A linear actuator has a soft contact at full extension, in case its limit switch fails.

- It sits round a 30 mm sliding rod, inside a 36 mm bore. Along the bore runs a groove for the rod's key, 10.3 mm wide and 3.7 mm deep.
- The rod's 35 mm collar approaches at up to 10 mm/s and meets it squarely.
- When the limit switch opens, the collar is 5 mm from the end cap. At least 2 mm of that must stay free.
- The actuator can push 9 kN at its peak. The end cap may take this thrust once the cushion is compressed.
- The end cap's face is an aluminium rim, flat from 33.6 to 35.3 mm in diameter. Inside it an acetal guide bush ends flush.
- Grease is present.
- 900 a year.

The job is to soften a rare, slow contact, not to hold the drive. At 9 kN the pressure on the ring would be about 9,000 / 227 = 40 MPa, which it passes to the cap but is unlikely to survive. Rubber keeps its volume: squeezed to 249 x 2 / 311 = 1.6 mm, the ring fills the round gap between rod and bore, and more thrust forces it into the key's groove and out past the collar. After a contact at full thrust the ring must be replaced and any torn rubber cleared out, from the groove too, where it could jam the key.

A flat ring cut from 2 mm NBR sheet is enough, and NBR withstands the grease. Two millimetres leaves 3 mm of free run after the switch opens. The outside is 35.4 mm, which drops into the 36 mm bore, and the 30.6 mm hole keeps the rubber off the rod until it is squeezed. Its plain back face is glued to the cap's aluminium rim, as acetal hardly takes glue.

The model, in OpenSCAD:

```openscad
// Front buffer.

$fn = 192;

BUFFER_T = 2;
BUFFER_D = 35.4;
FRONT_BUFFER_BORE = 30.6;

eps = 0.01;

difference() {
    cylinder(d = BUFFER_D, h = BUFFER_T);
    translate([0, 0, -eps])
        cylinder(d = FRONT_BUFFER_BORE, h = BUFFER_T + 2 * eps);
}
```
